Six cranks carry the moving legs of a toy robot round a circle of 15 mm radius, and one shape should serve them all. Each is pushed by hand onto a 2 mm steel shaft with a flat on its last 5.5 mm, 0.6 mm from the axis. Four cranks have a shaft each, knurled behind the flat; the other two sit on the smooth ends of one driven shaft. A fixed leg lies 0.2 mm below the crank's base, which is the datum, and the shaft's end stands at 8.1 mm. The crank holds a 2 mm headed steel pin, knurled where the crank grips it, at the 15 mm radius, put in from the fixed leg's side; the pin's head is 0.8 mm thick and sweeps over that leg. The moving leg starts at 10.0 mm, is 7 mm thick and crosses the shaft's line as it turns. It pulls along the crank with up to 10.7 N, and a stalled drive pushes 5.2 N across it. A year's kits take 300,000.

The crank has to pass between two legs that sweep across each other. A hub 9 mm long stays 1.0 mm below the moving leg. The pin's boss starts at 4.6 mm, so the pin's head clears the fixed leg by 4.0 mm. The boss ends at 9.8 mm, 0.2 mm short of the moving leg.

I mould it in acetal, which is tough enough for a push fit and parts along the middle of the arm. The arm is 4 × 3.4 mm. The leg's pull acts 6.9 mm outside the arm's middle: 10.7 × 6.9 = 74 N mm, or about 10 MPa. The stalled drive gives about 7 MPa at the hub. A 2 mm blend joins the arm to the hub.

Both bores are 1.99 mm, and the knurls grip in them. On the driven shaft's smooth ends the grip isn't sure, as 0.01 mm is within moulding scatter. A crank that works loose there meets the moving leg within 1 mm and stays on the flat, for two knurled cranks hold that leg as well. The hub's bore is blind at 8.1 mm, so the shaft's end sets the depth. It ends in a D with a sloped start, whose flat faces the pin and fixes the crank's angle.

The part in build123d (millimetres):

```python
"""Crank. Hub on the z axis, pin boss one throw along x; the hub's length keeps the pin's head off the fixed leg.
The bore ends in a D whose flat faces the boss, so the two cranks on the ends of the driven shaft stand in phase"""

import math
from build123d import *

DRAFT, FINE_DRAFT = 1, 0.5
PIN_D = 2
PUSH_D = 1.99
LEAD_IN = 0.3
FIT = 0.1
THROW = 15
HUB_D, HUB_LONG, HUB_END_R, HUB_BLEND_R = 5, 9, 0.7, 2
ARM_WIDE, ARM_THICK, ARM_MID, ARM_EDGE_R = 4, 3.4, 6.6, 0.7
HEAD_WIDE, HEAD_THICK, HEAD_LONG, HEAD_TOP, HEAD_RAMP = 4.4, 5.2, 5.5, 9.8, 1.2
HUB_BORE_DEEP = 8.1
KEY_AT, KEY_LONG = 0.6, 5.5  # the shaft's flat: its distance from the axis, and its length


def tan(degrees):
    return math.tan(math.radians(degrees))


def post(x, y, d, z0, z1, draft=0):
    """A round boss or core pin, d across at z0, which narrows by the draft on its way to z1."""
    place = Plane((x, y, z0), z_dir=(0, 0, z1 - z0))
    high = abs(z1 - z0)
    if draft:
        return Solid.make_cone(d / 2, d / 2 - high * tan(draft), high, place)
    return Solid.make_cylinder(d / 2, high, place)


def mouth(x, y, d, z, way, size=LEAD_IN):
    """The lead-in of a hole that starts at z and runs the given way."""
    return post(x, y, d + 2 * size, z, z + way * (size + 0.05), 45)


head_low, arm_low = HEAD_TOP - HEAD_THICK, ARM_MID - ARM_THICK / 2
with BuildPart() as head:
    with BuildSketch(Plane.XY.offset(ARM_MID), mode=Mode.PRIVATE) as plan:
        with Locations((THROW, 0)):
            Circle(HEAD_WIDE / 2)
            Rectangle(HEAD_LONG, HEAD_WIDE, align=(Align.MAX, Align.CENTER))
    extrude(plan.sketch, amount=HEAD_TOP - ARM_MID, taper=DRAFT)
    extrude(plan.sketch, amount=head_low - ARM_MID, taper=DRAFT)
    chamfer(head.edges().group_by(Axis.Z)[-1].sort_by(Axis.X)[0], HEAD_RAMP)
with BuildPart() as key:
    with BuildSketch(Plane.XZ):
        ramp = HUB_BORE_DEEP - KEY_LONG + LEAD_IN
        Polygon((PIN_D / 2, ramp), (PIN_D / 2, HUB_BORE_DEEP), (KEY_AT, HUB_BORE_DEEP), (KEY_AT, ramp + PIN_D / 2 - KEY_AT), align=None)
    extrude(amount=PIN_D / 2, both=True)
with BuildPart() as crank:
    with BuildSketch(Plane.XY.offset(ARM_MID)):
        with Locations((THROW / 2, 0)):
            Rectangle(THROW, ARM_WIDE)
    extrude(amount=ARM_THICK / 2, both=True, taper=DRAFT)
    fillet([e for e in crank.edges() if e.length > THROW / 2 and abs(e.center().Z - ARM_MID) > 1], ARM_EDGE_R)
    add([post(0, 0, HUB_D, ARM_MID, z, FINE_DRAFT) for z in (0, HUB_LONG)])
    fillet(crank.edges().group_by(Axis.Z)[-1], HUB_END_R)
    with BuildSketch(Plane.XZ):
        corner = HUB_D / 2 - ARM_EDGE_R
        with Locations((corner, arm_low)):
            Rectangle(HUB_BLEND_R + ARM_EDGE_R, HUB_BLEND_R, align=(Align.MIN, Align.MAX))
        with Locations((HUB_D / 2 + HUB_BLEND_R, arm_low - HUB_BLEND_R)):
            Circle(HUB_BLEND_R, mode=Mode.SUBTRACT)
    extrude(amount=ARM_WIDE / 2 - ARM_EDGE_R - FIT, both=True)
    add(head.part)
    add([post(0, 0, PUSH_D, 0, HUB_BORE_DEEP) - key.part, post(THROW, 0, PUSH_D, head_low, HEAD_TOP)], mode=Mode.SUBTRACT)
    add([mouth(0, 0, PUSH_D, 0, 1), mouth(THROW, 0, PUSH_D, head_low, 1)], mode=Mode.SUBTRACT)

result = crank.part
```
